One ring gear serves both planetary stages of a model truck's gearbox and is also the housing between the gear case and the motor plate. 200 a year.

The gear case's face is z 0; z runs toward the motor. The case has a recess there, 35 mm wide and 1.4 mm deep, and three M2 threads on a 41 mm circle at 90°, 210° and 330°. The motor plate's face is at z 15, with a spigot of 32.97 mm that reaches back to z 13.8. The same three M2 screws go through the plate.

Brass planets of module 0.5, 20°, run at z 0.2 to 5.2 (15 teeth, centres on a 22.5 mm circle) and at z 8.6 to 13.6 (24 teeth, on an 18 mm circle).

When the motor stalls, the ring must hold 3.4 N m. The gearbox is lifted in between rails that are 44 mm apart, with the 90° screw pointing down.

Both planet sizes reach the same pitch circle: 11.25 + 3.75 and 9 + 6 both make 15 mm. So one set of 60 teeth can run through the whole piece, and a broach can cut it in one pass.

The broach needs a clear way, so the spigot and the recess both lie outside the teeth, whose gaps reach 31.25 mm. The spigot is 34.97 mm wide and 1.2 mm long and centres the ring in the case; its wall is 1.86 mm. At the other end a 33 mm recess, 1.3 mm deep, centres the motor plate.

Outside, the ring is 39 mm across with three rounded ears for the screws. The ears bring it to 41.5 mm in width, which passes between the rails. At a stall each screw answers for 3.4 / 0.0205 / 3 = 55 N.

I choose C45. It is harder than the brass planets, so it needs no hardening after broaching. The outline is milled first, and the piece is blackened.

The part in build123d (millimetres):

```python
"""Ring gear. Here the gear case's face lies at z = 18, so every z is 18 more than in the brief."""

from math import acos, cos, degrees, pi, radians, sin, tan
from build123d import *

LEAD = 0.3
CLEAR = {1.6: 1.8, 2: 2.2, 2.5: 2.7, 3: 3.2, 4: 4.3}
CASE_R = 19.5
PLANET_MODULE = 0.5
RING_TEETH = 60
RING_Y = (18, 31.8)
RING_CIRCLE = 41
SPIGOT_L = 1.2
SPIGOT_D = (35, 33)
SPIGOT_FIT = 0.03
ADD = Mode.ADD
CUT = Mode.SUBTRACT
X, Y, Z = Vector(1, 0, 0), Vector(0, 1, 0), Vector(0, 0, 1)
SIDES = (-1, 1)


def polar(r, angle, centre=(0, 0)):
    return centre[0] + r * cos(radians(angle)), centre[1] + r * sin(radians(angle))


def bolt_circle(d, count, start=0):
    return [polar(d / 2, start + 360 * k / count) for k in range(count)]


def face_of(runs):
    """The face inside lines (two points) and arcs (three)."""
    face = Face(Wire([(Edge.make_line if len(run) == 2 else Edge.make_three_point_arc)(*run) for run in runs]))
    return face if face.normal_at().Z > 0 else -face


def outline(corners):
    """A face through the corners, each rounded by its radius."""
    points, ends = [Vector(*c[:2]) for c in corners], []
    for k, (corner, p) in enumerate(zip(corners, points)):
        if len(corner) < 3 or not corner[2]:
            ends.append([p])
            continue
        back, on = (points[k - 1] - p).normalized(), (points[(k + 1) % len(points)] - p).normalized()
        half = acos(back.dot(on)) / 2
        reach, rise = corner[2] / tan(half), corner[2] / sin(half) - corner[2]
        ends.append([p + back * reach, p + (back + on).normalized() * rise, p + on * reach])
    runs = [run for before, here in zip(ends[-1:] + ends, ends) for run in ([before[-1], here[0]], here)]
    return face_of(run for run in runs if (run[0] - run[-1]).length > 1e-6)


def circles(d, *centres):
    with BuildSketch() as sketch:
        with Locations(*(centres or [(0, 0)])):
            Circle(d / 2)
    return sketch.sketch


def flank(teeth, module, pressure, backlash, radii):
    """Half the angle that an involute tooth takes up at each radius."""
    involute = lambda a: tan(a) - a
    base = teeth * module / 2 * cos(radians(pressure))
    at_base = (pi / 2 - backlash / module) / teeth + involute(radians(pressure))
    return [degrees(at_base - involute(acos(min(base / r, 1)))) for r in radii]


def toothed(teeth, side, phase=0):
    """A face with that many teeth; side is one flank, (radius, half angle) from the root to the tip."""
    runs = []
    for k in range(teeth):
        middle = phase + 360 * k / teeth
        up, down = ([polar(r, middle + s * a) for r, a in side] for s in SIDES)
        runs += [up[:-2], up[-3:], [up[-1], down[-1]], down[:-4:-1], down[-3::-1], [down[0], polar(side[0][0], middle + 360 / teeth - side[0][1])]]
    return face_of(run for run in runs if len(run) > 1)


BACKLASH = 0.1  # of a module, off each tooth


def spur_side(teeth, module, inside=False):
    """The flank of a 20 degree spur tooth, or of the gap in a ring gear."""
    r = teeth * module / 2
    root, tip = (r - 0.8 * module, r + 1.25 * module) if inside else (r - 1.25 * module, r + module)
    base = r * cos(radians(20))
    radii = [root, r, tip] if root > base else [root, base, r, tip]
    return list(zip(radii, flank(teeth, module, 20, BACKLASH * module * (-1 if inside else 1), radii)))


def sketch_plane(axis, at):
    return {"x": Plane.YZ.offset(at), "y": Plane.XZ.offset(-at), "z": Plane.XY.offset(at)}[axis]


def pad(axis, a, b, *shapes, mode=ADD):
    """Extrudes the sketches along the axis from a to b."""
    faces = [face for shape in shapes for face in (sketch_plane(axis, a) * (outline(shape) if isinstance(shape, list) else shape)).faces()]
    extrude(faces, amount=abs(b - a), dir={"x": X, "y": Y, "z": Z}[axis] * (1 if b > a else -1), mode=mode)


def pocket(axis, a, b, *shapes):
    pad(axis, a, b, *shapes, mode=CUT)


def holes(axis, a, b, d, *centres):
    pocket(axis, a, b, circles(d, *centres))


def spin(profile, mode=ADD, at=Location()):
    """Revolves the corners (radius, z) about z."""
    revolve((at * Plane.XZ.location * outline(profile)).faces(), Axis.Z.located(at), mode=mode)


def seat(axis, mouth, floor, d, *centres):
    """Bores with a lead-in."""
    holes(axis, mouth, floor, d, *centres)
    way = {"x": X, "y": Y, "z": Z}[axis] * (1 if floor > mouth else -1)
    for centre in centres or [(0, 0)]:
        spin([(0, 0), (d / 2 + LEAD, 0), (d / 2, LEAD), (0, LEAD)], CUT, place(*sketch_plane(axis, mouth).from_local_coords(centre), up=way))


def place(x=0, y=0, z=0, up=Z, along=None):
    """A place with the piece's z along up and its x along along."""
    if along is None:
        along = Y if abs(up.X) > 0.9 else X
    return Plane((x, y, z), x_dir=along - up * along.dot(up) / up.dot(up), z_dir=up).location


RING_BOLTS = bolt_circle(RING_CIRCLE, 3, 90)


def ring_outline():
    """A circle with a rounded ear for each screw."""
    ear, reach = 3, RING_CIRCLE / 2
    touch = degrees(acos((CASE_R - ear) / reach))
    runs = []
    for middle, bolt in zip((90, 210, 330), RING_BOLTS):
        runs.append([polar(ear, middle + k * touch, bolt) for k in (-1, 0, 1)])
        runs += [[polar(ear, middle + s * touch, bolt), polar(CASE_R, middle + s * touch)] for s in SIDES]
        runs.append([polar(CASE_R, middle + a) for a in (touch, 60, 120 - touch)])
    return face_of(runs)


RING_ENDS = (RING_Y[0] - SPIGOT_L, RING_Y[1] + SPIGOT_L)

# One ring for both stages. Its spigot centres it on the case, and its recess centres the motor plate
with BuildPart() as part:
    pad("z", RING_Y[0], RING_ENDS[1], ring_outline())
    pad("z", RING_ENDS[0], RING_Y[0], circles(SPIGOT_D[0] - SPIGOT_FIT))
    pocket("z", *RING_ENDS, toothed(RING_TEETH, spur_side(RING_TEETH, PLANET_MODULE, inside=True)))
    seat("z", RING_ENDS[1], RING_Y[1] - 0.1, SPIGOT_D[1])
    holes("z", *RING_ENDS, CLEAR[2], *RING_BOLTS)

result = part.part
```
